- The finger that touches the workpiece: three of them close on a round hub of 45 to 55 mm. Customers also screw and pin their own inserts to its front.
- Datum: the inner of two M6 threads in the sliding jaw's face, the other being 24 mm further out. The gripper's axis is 35 mm inward of it when closed and 48 when open.
- Two 10 mm sleeves, bored 6.4, stand 2.7 mm out of that face round the threads. The threads start 4 mm deep and go down to 13.
- The sliding jaw ends 31.5 mm outward.
- Grip: 1,736 N on each finger.
- With the jaws open, everything stays inside a 210 mm circle; height above the face at most 38 mm.
- Oily parts, chips. 1,200 a year.

The tip lies 15.5 mm inward of the inner screw. Three tips so close from a 65 mm circle to one of 39, which covers the hubs with room to load.

The plan is 57 mm long. It is 12.5 wide at the tip and widens over 37 mm to 38, to make room for the inserts' holes: two M6 threads and two 6 mm pin holes. An M5 thread sits near the tip.

At 25 mm high, gripping at mid-height tips the finger with 1,736 × 12.5 = 21.7 N m. About the sliding jaw's outer end the inner M6 screw then carries at most 21,700 / 31.5 = 690 N, which is little. The sleeves, in seats 3 mm deep, take the push. M6 × 30 screws sit in 6.5 mm counterbores.

It is milled from 16MnCr5 and only oiled. Customers can recut it, and case harden it afterwards.

The model, in CadQuery:

```python
"""Top jaw."""

from math import radians, tan
import cadquery as cq

PITCH = {2.5: 0.45, 3: 0.5, 4: 0.7, 5: 0.8, 6: 1.0, 10: 1.5}
TAP_DRILL = {2.5: 2.05, 3: 2.5, 4: 3.3, 5: 4.2, 6: 5.0, 10: 8.5}
DRILL_POINT = 140
RUN_OUT = 3  # pitches drilled beyond a blind thread
REAM_STOCK, REAM_RUN_OUT = 0.2, 1  # the pilot drill is so much smaller and deeper
LEAD_IN = 0.3
EDGE = 0.3
FINGER_PITCH = 24
FINGER_HOLES = ((0, 0), (FINGER_PITCH, 0))
SLEEVE_SEAT_D = 10
SLEEVE_TOP_DEPTH = 3
TOP_TIP, TOP_L, TOP_W, TOP_H = -15.5, 57, 38, 25
TOP_TIP_W, TOP_TAPER_L, TOP_CHAMFER = 12.5, 37, 0.4
TOP_CLEAR_D, TOP_CBORE_D, TOP_CBORE_DEPTH = 6.6, 11, 6.5
TOP_OUTER_HOLES, TOP_OUTER_THREAD = ((35, 12.7), (35, -12.7)), 6
TOP_PIN_HOLES, TOP_PIN_D = ((12.8, 11.1), (12.8, -11.1)), 6
TOP_TIP_HOLE, TOP_TIP_THREAD = (-9.5, 0), 5
TOP_HOLE_DEPTH = 12


def drilled(points, d, depth, drill_d, drill_depth):
    """Cutters for blind holes in the top face, each with a deeper pilot drilling."""
    point_depth = drill_depth + drill_d / 2 / tan(radians(DRILL_POINT / 2))
    cutter = (
        cq.Workplane("XZ")
        .polyline([
            (0, 0),
            (d / 2, 0),
            (d / 2, -depth),
            (drill_d / 2, -depth),
            (drill_d / 2, -drill_depth),
            (0, -point_depth),
        ])
        .close()
        .revolve(360, (0, 0), (0, 1))
        .val()
    )
    return (
        cq.Workplane("XY", origin=(0, 0, TOP_H))
        .pushPoints(points)
        .eachpoint(lambda loc: cutter.moved(loc), useLocalCoordinates=True)
    )


def tapped(points, size, depth):
    return drilled(points, size, depth, TAP_DRILL[size], depth + RUN_OUT * PITCH[size])


def reamed(points, d, depth):
    return drilled(points, d, depth, d - REAM_STOCK, depth + REAM_RUN_OUT)


def top_jaw_outline():
    half = [(TOP_TIP, -TOP_TIP_W / 2), (TOP_TIP + TOP_TAPER_L, -TOP_W / 2), (TOP_TIP + TOP_L, -TOP_W / 2)]
    return half + [(x, -y) for x, y in reversed(half)]


jaw = (
    cq.Workplane("XY")
    .polyline(top_jaw_outline())
    .close()
    .extrude(TOP_H)
    .edges("|Z and (<X or >X)")
    .chamfer(TOP_CHAMFER)
    .faces("<Z or >Z")
    .edges()
    .chamfer(EDGE)
)
jaw = (
    jaw.faces(">Z")
    .workplane(origin=(0, 0, TOP_H))
    .pushPoints(FINGER_HOLES)
    .cboreHole(TOP_CLEAR_D, TOP_CBORE_D, TOP_CBORE_DEPTH)
)
jaw = jaw.cut(
    cq.Workplane("XY").pushPoints(FINGER_HOLES).circle(SLEEVE_SEAT_D / 2).extrude(SLEEVE_TOP_DEPTH)
)

# Threads and dowel holes for the inserts that suit a workpiece
jaw = (
    jaw.cut(tapped(TOP_OUTER_HOLES, TOP_OUTER_THREAD, TOP_HOLE_DEPTH))
    .cut(tapped([TOP_TIP_HOLE], TOP_TIP_THREAD, TOP_HOLE_DEPTH))
    .cut(reamed(TOP_PIN_HOLES, TOP_PIN_D, TOP_HOLE_DEPTH))
)

# Lead-in at the mouth of every hole
result = jaw.faces("<Z or >Z").edges("%CIRCLE").chamfer(LEAD_IN)
```
